Removable cover over the electronics of a camera quadcopter. It comes off by hand, straight up, each time the arms are folded. Datum: centre of the upper frame plate's top face, z up, nose toward -y, mm.
- Four posts are glued under its roof at ±15/±58. Their flanges are 14 across and flat, at z 34.
- It clears the flight controller, 60 x 60 about the centre and up to z 26.
- Side pieces close the flanks up to z 0.5. Their outer faces run through ±94/-158, ±94/-120, ±90/-57 and ±138/11. The cover roofs them over.
- The arms are tubes 24 across with their axes at z -17, and the cover must clear them in flight. The front ones leave ahead of the side pieces and cross x ±96 at y -174. The rear ones leave behind the side pieces, at ±131/36.
- The lower frame plate's top face is at z -32. The nose should be covered nearly down to it. The tail may stay open.
- An antenna disc, 48 across, stands at 0/195 above the cover's height and stays in place.
- A radio receiver works underneath.
- 3,000 a year, painted, outdoors.

The cover carries nothing but its own weight and the airflow, and radio must pass through it. A 1.5 mm ABS sheet, vacuum formed over a raised tool, suits that, and at 3,000 a year one forming tool is enough. The sheet stretches to about 1.5 times its area, which leaves the drawn 1 mm on average, more on the roof and less at the nose. Paint protects the ABS from sunlight.

The roof is flat where the posts are glued, with its outside 35 mm above the plate. At the nose it curves down to 0.5 mm above the lower plate. All walls lean, so the shell lifts off its tool.

After forming, a router trims the outline. Along the flanks it cuts the skirt away, so the edge ends as a roof just above the side pieces and widens into a small wing over their rear ends. Ahead of them the same cut leaves each side of the nose open for the front arm. At the tail it cuts the rear wall away at y 184, which leaves an open roof, with a notch forward to y 168. The antenna disc begins at y 171, so the cover rises past it with 3 mm to spare and the mast can stay where it is.

The part in CadQuery (millimetres):

```python
"""Canopy. z counts from the floor under the standing drone; the brief's datum, the upper plate's top face, lies at z 431."""

import math
import cadquery as cq

ARM_Z = 414  # arm axes above the floor
PLATE_T, DECK = 2, 30  # frame plates and the room between them
LOWER_Z = ARM_Z - DECK / 2 - PLATE_T
FLOOR_Z = LOWER_Z + PLATE_T
CANOPY_BASE, CANOPY_RIM, CANOPY_WALL, CANOPY_TOP = 385, FLOOR_Z + 0.5, 1, 466
CANOPY_ROWS = [  # sections fan out at nose and tail: foot y, crown y, crown z, camber, dome half width, its drop, edge half width, its drop
    (-160, -225, 390, 6, 66, 15, 104, 24), (-157, -224, 407, 6, 66, 16, 103, 26), (-154, -222, 424, 6, 62, 18, 102, 29),
    (-151, -212, 438, 5, 54, 16, 102, 22), (-146, -190, 451, 6, 50, 20, 103, 24), (-135, -155, 461, 6, 52, 24, 104, 28),
    (-112, -115, CANOPY_TOP, 4, 58, 26, 104, 32), (-78, -78, CANOPY_TOP, 0, 64, 26, 104, 33), (-40, -40, CANOPY_TOP, 0, 68, 25, 116, 32),
    (0, 0, CANOPY_TOP, 0, 70, 25, 142, 32), (35, 35, CANOPY_TOP, 0, 70, 25, 146, 32), (75, 75, CANOPY_TOP, 0, 70, 25, 122, 41),
    (110, 115, 462, 1, 66, 22, 106, 43), (135, 155, 457, 1, 63, 18, 96, 41), (146, 177, 453, 1, 62, 15, 90, 38),
    (150, 187, 440, 1, 64, 12, 88, 32), (153, 191, 415, 1, 66, 10, 89, 25), (156, 193, 390, 1, 67, 7, 90, 19)]
CANOPY_TRIM = [(96, -240, 0), (96, -150, 200), (91, -58, 30), (140, 11, 6), (137, 32, 6), (99, 58, 10), (86, 140, 100), (70, 184, 26), (28, 184, 10), (15, 168, 16)]  # left half: x, y, radius


def rounded_outline(corners):
    """A closed outline through (x, y, radius)."""
    points = [c[:2] for c in corners]
    outline = cq.Sketch().polygon(points + points[:1])
    for x, y, radius in corners:
        if radius:
            outline = outline.reset().vertices(cq.selectors.NearestToPointSelector((x, y, 0))).fillet(radius)
    return outline.reset()


def symmetric(half):
    return half + [(-x, y, r) for x, y, r in half[::-1] if x]


def resample(rows, count, steps):
    """Rows at even steps, on curves that pass through the given ones and never overshoot them."""
    rates = [[(v - u) / h for u, v in zip(a, b)] for a, b, h in zip(rows, rows[1:], steps)]
    slopes = [rates[0], *([2 * p * q / (p + q) if p * q > 0 else 0 for p, q in zip(a, b)] for a, b in zip(rates, rates[1:])), rates[-1]]
    out = []
    for i in range(count):
        s, k = i * sum(steps) / (count - 1), 0
        while k < len(steps) - 1 and s > steps[k]:
            s, k = s - steps[k], k + 1
        t, h = s / steps[k], steps[k]
        out.append([(1 + 2 * t) * (1 - t) ** 2 * a + t * (1 - t) ** 2 * h * p + t * t * (3 - 2 * t) * b + t * t * (t - 1) * h * q for a, b, p, q in zip(rows[k], rows[k + 1], slopes[k], slopes[k + 1])])
    return out


def pole_spline(poles):
    """The clamped uniform cubic B-spline with these poles, drawn through its knots."""
    def near_end(a, b, c):
        return a * (1 / 4) + b * (7 / 12) + c * (1 / 6)

    inner = [(poles[i - 1] + poles[i] * 4 + poles[i + 1]) * (1 / 6) for i in range(3, len(poles) - 3)]
    knots = [poles[0], near_end(*poles[1:4]), *inner, near_end(*poles[-2:-5:-1]), poles[-1]]
    tangents = [(poles[1] - poles[0]) * 3, (poles[-1] - poles[-2]) * 3]
    return cq.Edge.makeSpline(knots, tangents=tangents, parameters=[float(i) for i in range(len(knots))], scale=False)


def canopy_section(row, wall):
    foot, crown_y, crown_z, camber, dome, dome_drop, edge, edge_drop = row
    up = cq.Vector(0, crown_y - foot, crown_z - CANOPY_BASE)
    top = up.Length
    half = [(0.3 * dome, top - camber / 5), (0.6 * dome, top - camber), (0.85 * dome, top - (camber + dome_drop) * 0.45), (dome, top - dome_drop),
            ((dome + edge) / 2, top - 0.4 * dome_drop - 0.6 * edge_drop), (edge - 3, top - edge_drop), (edge + 3, top - edge_drop - 4), (edge + 6, 0)]
    poles = [cq.Vector(x, h) for x, h in [(-x, h) for x, h in half[::-1]] + [(0, top)] + half]
    inward = [(b - a).normalized().cross(cq.Vector(0, 0, 1)) for a, b in zip(poles, poles[1:])]
    shifts = [cq.Vector(1, 0), *((a + b) * (1 / (1 + a.dot(b))) for a, b in zip(inward, inward[1:])), cq.Vector(-1, 0)]
    moved = [p + s * wall for p, s in zip(poles, shifts)]
    points = [cq.Vector(p.x, foot, CANOPY_BASE) + up.normalized() * p.y for p in moved]
    return cq.Wire.assembleEdges([pole_spline(points), cq.Edge.makeLine(points[-1], points[0])])


def canopy_hull(wall=0.0):
    """The canopy's shape before it is trimmed; with wall, its inside."""
    steps = [math.dist(a[1:3], b[1:3]) for a, b in zip(CANOPY_ROWS, CANOPY_ROWS[1:])]
    return cq.Workplane(obj=cq.Solid.makeLoft([canopy_section(row, wall) for row in resample(CANOPY_ROWS, 36, steps)]))


def canopy_trim():
    return rounded_outline(symmetric(CANOPY_TRIM))


canopy = (
    cq.Workplane("XY", origin=(0, 0, CANOPY_RIM))
    .placeSketch(canopy_trim())
    .extrude(CANOPY_TOP - CANOPY_BASE)
    .intersect(canopy_hull())
    .cut(canopy_hull(CANOPY_WALL))
)

result = canopy
```
